Cartons stacked on a pallet must not slide back off the load and into a forklift's mast. The upper part of the load backrest therefore needs closing; small cartons count too.

The opening lies in a welded frame of mild steel flats, each 10 mm thick and 48 deep from front to back. It is 764 mm wide between the posts and 280 high between the rails. Cartons that slide back meet the frame's front edges, so nothing may stand out in front of them.

The forks tip back by 4 degrees with up to 1,500 kg. Assume that the whole push of 1.03 kN rests on this area. Indoor use, knocks from pallets, 200 a year.

Bars or mesh would let the smallest cartons through or catch their corners, so the opening gets one plain sheet.

It measures 762 × 278 mm, and its front lies flush with the frame, so loads slide up and down without an edge to hook on. All four sides can be welded. A sheet of the opening's full 764 × 280 mm would have no play, and a frame that its welds have pulled in by even 0.5 mm wouldn't take it. The smaller sheet leaves 1 mm on each side, which the welds close from behind.

Spread over the sheet, 1.03 kN is about 0.005 MPa. With the long edges held 278 apart, a 4 mm sheet sees roughly 12 MPa. The thickness is there for knocks and for welding to 10 mm flats. It weighs 6.7 kg.

S235 matches the frame and is easily welded. Laser cutting gives the plain rectangle without a tool. The sheet is painted with the frame.

CAD program (OpenSCAD, mm):

```openscad
// Backrest sheet.

$fn = 96;

RAISED = 640;
FORK_Z = 40 + 2 * RAISED;
BAR_HALF = 382;
REST_SHEET = FORK_Z + 650;
REST_TOP = FORK_Z + 950;
REST_T = 10;
PLAY = 1;  // on each side, as the frame's welds pull it in
SHEET_T = 4;

half = (REST_TOP - REST_SHEET) / 2 - REST_T - PLAY;

translate([0, PLAY - BAR_HALF, -half])
    cube([SHEET_T, 2 * (BAR_HALF - PLAY), 2 * half]);
```
